Hold a small brushless motor beside a plastic plate on a test mast. Datum: the centre of the motor's front face, z along the shaft. The motor is 24 mm in diameter and 33 mm long, with a 6 mm nose standing 3.5 mm proud. Four M2 threads lie on a 16 mm circle, at 45° to the x axis. A propeller turns above z = 7 mm. The plate's face is at x = 14 mm, 29 mm wide, from z = −30.5 to 3.5 mm. It has pegs 2.2 mm across and 1.5 mm high at y = 0, and pilots for 2.2 mm screws at y = ±12 mm, both at z = −24.5 and −4.5 mm. The propeller presses toward the motor with 1.4 N, and the motor's torque peaks at 0.035 N m. The motor runs warm, and the plate must be kept from softening. Make five a year.

Heat decides the material: aluminium 6061-T6 draws it from the motor and spreads it before it reaches the plastic. For five a year I mill the bracket from bar in three set-ups, then tumble it and anodise it black.

It is an angle. The foot is 5.5 mm thick and covers the plate's 29 × 34 mm face. A saddle of 12.2 mm radius is cut into it to locate the motor's can, which leaves 1.8 mm at the middle, still more than the pegs' height.

The arm over the motor's face is 3.5 mm thick and tapers from 29 to 15 mm. It stops 0.2 mm short of the nose, so it reaches only the two nearer M2 threads. They lie 11.3 mm apart, and peak torque loads each with 0.035 / 0.0113 = 3.1 N, which two screws carry easily.

All holes are 2.4 mm, for screws and pegs alike.

The part in OpenSCAD (millimetres):

```openscad
// Motor bracket.

$fn = 96;
eps = 0.01;

SIDES = [-1, 1];
PLATE_T = 4;
PLATE_W = 29;
PLATE_Z = 123;
MOTOR_X = -16;
MOTOR_FACE = 153.5;
MOTOR_D = 24;
NOSE_D = 6;
MOTOR_CIRCLE = 16;  // four M2; a driver passes the propeller's hub
MOTOR_HOLES = [for (s = SIDES) [MOTOR_CIRCLE / 2 * cos(45), s * MOTOR_CIRCLE / 2 * sin(45)]];  // the two under the bracket
MOTOR_CLEAR = 2.4;
BRACKET_BACK = -PLATE_T / 2 - MOTOR_X;
BRACKET_T = 5.5;
BRACKET_ARM = 3.5;
BRACKET_FOOT = PLATE_Z - MOTOR_FACE;
BRACKET_NOSE = NOSE_D / 2 + 0.2;
BRACKET_NOSE_W = 15;
SADDLE_R = MOTOR_D / 2 + 0.2;
BRACKET_ZS = [-24.5, -4.5];
BRACKET_HOLES = [for (z = BRACKET_ZS, s = SIDES) [s * 12, z]];
BRACKET_FACE = BRACKET_BACK - BRACKET_T;
PEG_HOLES = [for (z = BRACKET_ZS) [0, z]];
BRACKET_PLAN = [
    [BRACKET_NOSE, -BRACKET_NOSE_W / 2], [BRACKET_FACE, -PLATE_W / 2], [BRACKET_BACK, -PLATE_W / 2],
    [BRACKET_BACK, PLATE_W / 2], [BRACKET_FACE, PLATE_W / 2], [BRACKET_NOSE, BRACKET_NOSE_W / 2]
];

module holes(points) {
    for (p = points)
        translate(p) circle(d = MOTOR_CLEAR);
}

module back() {
    translate([0, 0, BRACKET_FOOT])
        linear_extrude(-BRACKET_FOOT)
            difference() {
                translate([BRACKET_FACE, -PLATE_W / 2]) square([BRACKET_T, PLATE_W]);
                circle(SADDLE_R);  // the saddle locates the can
            }
}

module arm() {
    linear_extrude(BRACKET_ARM)
        difference() {
            polygon(BRACKET_PLAN);
            holes(MOTOR_HOLES);
        }
}

module bracket() {
    difference() {
        union() {
            back();
            arm();
        }
        translate([BRACKET_FACE - eps, 0, 0])
            rotate([90, 0, 90])
                linear_extrude(BRACKET_T + 2 * eps)
                    holes(concat(BRACKET_HOLES, PEG_HOLES));
    }
}

bracket();
```
